- The last stop for a stage light's pan axis, after the limit switches. A steel finger on the shaft runs against it from either side.
- Measured down from the underside of a 3 mm top plate, on the post's own axis:
  - top plate: 6.6 mm hole for an M6 screw from above
  - switch plate: from 50 to 52 mm, with a 10.2 mm hole
  - finger: passes from 53.5 to 56.5 mm
- The finger has to meet rubber 6 mm from the post's axis. The rubber is a bought sleeve, 1 mm thick and 7 mm long, stretched over a 10 mm round.
- Nearest switch body: 12.7 mm from the axis.
- Load: 12 N m at 75 mm from the pan axis, so 160 N sideways.
- Indoors; 50 a year.

160 N acts 55 mm below the top plate, so the root sees 8,800 N mm. I make the post 14 mm thick there. Even with the M6 hole in it, the section modulus is 260 mm³ and the stress 34 MPa, which free-cutting steel carries easily. The 14 mm still leaves 5.7 mm to the switches.

At the switch plate the post drops to 10 mm, which fits the plate's hole and the sleeve. The shoulder stands 50 mm from the top face, so it seats on the plate, and the hole steadies the free end. The thin end is 9 mm long: 2 mm in the plate and 7 mm for the rubber.

The M6 thread is blind, 12 mm deep, in the thick end. Everything is round and on one axis, so it is turned from bar, tapped and blackened.

The model, in CadQuery:

```python
"""Stop post. z = 0 is its free lower end; the top plate's underside is at z = 59."""

import cadquery as cq

SHEET = 2
PLATE = 3
PITCH = {2: 0.4, 3: 0.5, 4: 0.7, 5: 0.8, 6: 1, 8: 1.25, 10: 1.5}
LEAD = 0.5  # lead-in chamfer
BASE_H = 129
DECK = BASE_H - PLATE  # underside of the top plate
POST_D = 10
PILLAR_L = 50


def blind_thread(d, depth):
    """Tapped hole: the thread, three pitches of core hole and the drill's point."""
    core, floor = (d - PITCH[d]) / 2, depth + 3 * PITCH[d]
    return (
        cq.Workplane("XZ")
        .polyline([(0, 0), (d / 2, 0), (d / 2, -depth), (core, -depth), (core, -floor), (0, -floor - 0.6 * core)])
        .close()
        .revolve(360, (0, 0, 0), (0, 1, 0))
    )


SWITCH_PLATE_Z = DECK - PILLAR_L - SHEET
SLEEVE_L = 7
POST_L = DECK - SWITCH_PLATE_Z + SLEEVE_L
SHOULDER_Z = SLEEVE_L + SHEET

result = (
    cq.Workplane("XY", origin=(0, 0, SHOULDER_Z))
    .circle(7)
    .extrude(POST_L - SHOULDER_Z)
    .edges("%CIRCLE")
    .chamfer(LEAD)
    .faces("<Z")
    .workplane(origin=(0, 0, SHOULDER_Z))
    .circle(POST_D / 2)
    .extrude(SHOULDER_Z)
    .faces("<Z")
    .edges()
    .chamfer(LEAD)
    .cut(blind_thread(6, 12).translate((0, 0, POST_L)))
)
```
